Please design the link between the shoulder and elbow joints of a bench-top robot arm.

The joint housings' ports face each other 279 mm apart on one axis. Each port is a bore of 108 mm, 10 mm deep, in a neck of 119 mm. Ten countersunk M4 screws come in radially through each neck, 5 mm from its face, at 18° and every 36° after that. Over its last 10 mm each neck is cut down to 116 mm for a silicone band, which covers the screws and keeps the dust out; the link's shoulder, 119 mm across, closes this groove. Angles count from the side where both joints have their caps, anticlockwise as seen from the elbow. Each port also has a 4.02 mm wide notch for a dowel, which sets the link's angle: at 72° at the shoulder and −72° at the elbow.

When a brake catches the moving arm, the link sees 270 N m of bending. Otherwise low weight and stiffness count. A wiring bundle about 8 mm thick, with its plugs, runs through the inside, and a 22 mm strap goes round the middle outside. The arm works in sanding dust next to people. Quantity: 1,000 a year.

Both ports are bores, so the link ends in two spigots, 107.9 mm across and 9.7 mm long. The wall there is 8 mm, which gives each M4 screw two diameters of thread. A reamed hole in each spigot takes a 4 mm dowel.

Between the ports the outside narrows in an arc from 119 mm to 91 mm. With the same 4 mm wall, the waist weighs about a quarter less per millimetre than a straight 119 mm tube. Its section modulus is 22,800 mm³, so 270 N m gives 12 MPa, which is low for A356. The strap sits in the waist.

The inside follows the outside and is wider behind the spigots, about 102 mm, than at the 92 mm mouths. No solid core could be drawn out of that, so the link is cast in sand round a sand core, which also suits 1,000 a year. Spigots and shoulders are then turned, the radial holes drilled, and the outside painted.

CAD program (CadQuery, mm):

```python
"""Upper arm. z runs from the face of the shoulder's port (0) to that of the elbow's (279); x points to the side of the joints' caps."""

import cadquery as cq

SHOULDER_OFFSET = 146
UPPER_ARM = 429
SPIGOT_SLIP = 0.045
EDGE = 0.4
PORT_ANGLES = range(18, 360, 36)  # radial screws under each band
PORT_PIN_ANGLE = 72

# The large joint. Sizes ending in _r are radii.
neck_r = 59.5
face = 71  # from the port's axis down to the face of the next link
spigot_r = 54
spigot = 10
screw = 4
port = SHOULDER_OFFSET - face

CAST_WALL = 4
UPPER_WAIST_R = 45.5
ARM_RIM = 8  # wall at the spigots, which carries the threads
UPPER_LENGTH = UPPER_ARM - 2 * port

length = UPPER_LENGTH
waist = UPPER_WAIST_R


def radial_hole(angle, z):
    """A cutter through a spigot's wall."""
    depth = ARM_RIM + 0.5
    return (
        cq.Workplane("YZ", origin=(spigot_r - depth, 0, z))
        .circle(screw / 2)
        .extrude(depth + 1)
        .rotate((0, 0, 0), (0, 0, 1), angle)
    )


arm_skin = (
    cq.Workplane("XZ")
    .moveTo(neck_r, 0)
    .threePointArc((waist, length / 2), (neck_r, length))
    .lineTo(0, length)
    .lineTo(0, 0)
    .close()
    .revolve(360, (0, 0, 0), (0, 1, 0))
)

plug_r = spigot_r - SPIGOT_SLIP
arm_spigot = (
    cq.Workplane("XZ")
    .polyline([
        (0, 0.3 - spigot),
        (plug_r - EDGE, 0.3 - spigot),
        (plug_r, 0.3 - spigot + EDGE),
        (plug_r, 0),
        (0, 0),
    ])
    .close()
    .revolve(360, (0, 0, 0), (0, 1, 0))
)

rim, ramp = spigot_r - ARM_RIM, 25
wide = waist - CAST_WALL + (neck_r - waist) * (1 - 2 * ramp / length) ** 2
arm_room = (
    cq.Workplane("XZ")
    .moveTo(wide, ramp)
    .threePointArc((waist - CAST_WALL, length / 2), (wide, length - ramp))
    .lineTo(rim, length + 1)
    .lineTo(rim, length + spigot)
    .lineTo(0, length + spigot)
    .lineTo(0, -spigot)
    .lineTo(rim, -spigot)
    .lineTo(rim, -1)
    .close()
    .revolve(360, (0, 0, 0), (0, 1, 0))
)

arm = (
    arm_skin
    .union(arm_spigot)
    .union(arm_spigot.mirror("XY", (0, 0, length / 2)))
    .cut(arm_room)
)

# port screws, and a port dowel at each end
far_angle = -PORT_PIN_ANGLE  # the upper arm's two joints have their caps on the same side
for z, pin_angle in ((-spigot / 2, PORT_PIN_ANGLE), (length + spigot / 2, far_angle)):
    for angle in (*PORT_ANGLES, pin_angle):
        arm = arm.cut(radial_hole(angle, z))

result = arm
```
